A spring-loaded pin locks each folding drone leg between two side plates. A shoulder on the pin locks it in the first plate. I need the piece that does the same at the second, and it has to go on after the plates are assembled.

Measured along the pin from the second plate's outer face (outward positive):
- The plate has a seat 7.0 mm across whose floor is at −2. A 4.4 mm slot runs through the plate from the seat's middle to one side, the way the load pushes.
- The pin's 3.94 mm neck comes out through the slot. Its end can be shaped to suit you.
- The spring draws the pin inward until its own shoulder bottoms. Pushing it 3 mm outward must free the leg.

A landing loads this piece sideways with 239 N. It meets mud and rain. Make 600 a year.

Since it must go on last, it screws onto the pin. The pin gets an M3 end, and thread-locker holds it.

The side load must not reach that thread. The first 2.6 mm of the bore is therefore 4 mm wide and sits on the full neck; the M3 thread starts behind it. With 8 mm of length, 5.4 mm remains for thread.

Outside it is 6.92 mm, which leaves 0.08 mm in the seat, and a 0.3 mm chamfer leads it in. I set its face 0.1 mm off the seat's floor, so that the pin's own shoulder always bottoms first. It then reaches 1.9 mm into the plate, and a 3 mm push clears it by 1.1 mm. The load pushes it toward the slot, so only 2.5 mm of its width bears, over the 1.6 mm behind the chamfer: 239 N gives 60 MPa.

It is turned from 303 stainless, passivated for the wet.

CAD program (build123d, mm):

```python
"""Lock collar. z = 0 is its inner face, which sits at -1.9 from the second plate's outer face; z points outward."""

from build123d import *

LOCK_D = 7
LOCK_NECK = 4
COLLAR_L = 8
LOCK_PLAY = 0.08
LOCK_PILOT = 2.6                              # the neck enters the collar this far, so that no load crosses its thread


def half_section(*points):
    """The (radius, z) outline of a turned piece."""
    with BuildSketch(Plane.XZ) as section:
        with BuildLine():
            Polyline(*points, close=True)
        make_face()
    return section.sketch


r, pilot = (LOCK_D - LOCK_PLAY) / 2, LOCK_NECK / 2
with BuildPart() as collar:
    revolve(half_section((pilot, 0), (r - 0.3, 0), (r, 0.3), (r, COLLAR_L - 0.8), (r - 0.8, COLLAR_L), (1.5, COLLAR_L), (1.5, LOCK_PILOT), (pilot, LOCK_PILOT)), Axis.Z)

result = collar.part
```
